- Closes the open lower end of a small motor's rotor and sets the height of its magnets.
- Datum: rotor axis, z = 0 at the lower face of the rotor's steel ring, z upward.
- Steel ring: 25.6 mm bore, 27.6 mm outside.
- Magnets stand inside it from z = 0.6 upward, between 22.3 and 25.56 mm diameter.
- The stator, 22 mm across, must pass through when the rotor is put on.
- The motor's fixed flange lies below, at z = −1.2.
- It must not lead the magnets' field from one pole to the next.
- It turns at about 28,000 rpm.
- 8,000 a year.

A steel ring here would short the magnets' field, so this one is 6061-T6 aluminium, turned from tube in one chucking.

It has two steps. The spigot, 25.56 mm across, fits the steel ring's bore with 0.04 mm play for adhesive. It stands 0.6 mm high, and the magnets rest on its end, so no gauge is needed to place them.

The lip below is 27.6 mm across, flush with the steel ring, and covers its edge. At 0.6 mm thick it leaves another 0.6 mm to the fixed flange.

The 23 mm bore passes the stator with 0.5 mm to spare all round, more than the magnets themselves have, so this ring never sets the running gap. It still supports 1.28 mm of each magnet's radial thickness of about 1.6 mm.

CAD program (build123d, mm):

```python
"""End ring. Closes the flux ring's lower edge, and sets the magnets' height."""

from build123d import *

MAGNET_Z = 4.8
BELL_D = 27.6
RING_BORE = 25.6
RING_Z = 4.2
BOND = 0.04  # play on diameter in a bonded seat
LIP_T, END_RING_BORE = 0.6, 23


def turned(profile):
    """A solid of revolution about z from (radius, z) corners."""
    with BuildPart(mode=Mode.PRIVATE) as solid:
        with BuildSketch(Plane.XZ) as sketch:
            Polygon(*profile, align=None)
        revolve(sketch.sketch, Axis.Z)
    return solid.part


spigot, high = (RING_BORE - BOND) / 2, MAGNET_Z - RING_Z
with BuildPart() as ring:
    add(turned([(END_RING_BORE / 2, -LIP_T), (BELL_D / 2, -LIP_T), (BELL_D / 2, 0), (spigot, 0), (spigot, high), (END_RING_BORE / 2, high)]))

result = ring.part
```
